A gantry's beam, a square steel tube 150 x 150 mm, rests on two post tops 1,040 mm apart and must go back to the same place after removal. From each post's axis, the post top has 18 mm screw holes at 100 mm to either side along the beam and 48 mm to either side across it, and a 12 mm pin that stands up 14 mm, 100 mm outward along the beam; the distance between the two pins may be off by 1 mm. Design the foot under the beam, one shape for both posts and 80 a year, for M16 screws that come from below, reach 16 mm into it and pull with up to 13 kN each.

Two round holes could not take pins whose distance varies by 1 mm. One end therefore gets a 12 mm hole and the other a slot 12 wide and 16 long, which gives 2 mm either way. Both are in every pad: one post's pin enters the hole of its pad, the other's the slot, so one part serves both posts. Their mouths are chamfered 0.5 mm to lead the pins in.

The pad is S235 plate, laser-cut to 250 x 150 mm. It is tapped M16 right through, then welded to the beam and faced to 17 mm, so the screws' 16 mm stops short of the tube. A laser-cut hole can be some tenths of a millimetre off, too rough to bring the beam back to its place. The pin's hole and slot are therefore cut 1 mm too narrow, and milled to a width of 12.03 to 12.06 mm after facing, so that the pins slide in with little play. Their chamfers come last, as facing would take them off. Counting half of the thread's cylinder, π x 14 x 16 / 2 = 350 mm², 13 kN gives 37 MPa in shear.

CAD program (CadQuery, mm):

```python
"""Beam pad. The right post's dowel enters the hole of its pad, the left post's the slot."""

import cadquery as cq

LEAD_IN = 0.5
MAIN_TUBE = (150, 150, 6)
MAIN = MAIN_TUBE[0]
PAD_L = 250
PAD_T = 17
PAD_BOLTS = (200, 96)
DOWEL = 12
DOWEL_SLOT = 16

size = (PAD_L, MAIN, PAD_T)
bolt_d = 16
dowels = PAD_BOLTS[0]

plate = (
    cq.Workplane("XY")
    .box(*size, centered=(True, True, False))
    .edges("|Z")
    .fillet(6)
    .faces(">Z")
    .workplane(origin=(0, 0, 0))
    .pushPoints([(dowels / 2, 0)])
    .hole(DOWEL)
    .faces(">Z")
    .workplane(origin=(0, 0, 0))
    .pushPoints([(-dowels / 2, 0)])
    .slot2D(DOWEL_SLOT, DOWEL)
    .cutThruAll()
)

mouths = cq.selectors.BoxSelector(
    (-dowels / 2 - DOWEL_SLOT, -DOWEL, -1),
    (dowels / 2 + DOWEL_SLOT, DOWEL, 1),
)
plate = plate.faces("<Z").edges(mouths).chamfer(LEAD_IN)

plate = (
    plate.faces(">Z")
    .workplane(origin=(0, 0, 0))
    .rarray(*PAD_BOLTS, 2, 2)
    .hole(bolt_d)
)

result = plate
```
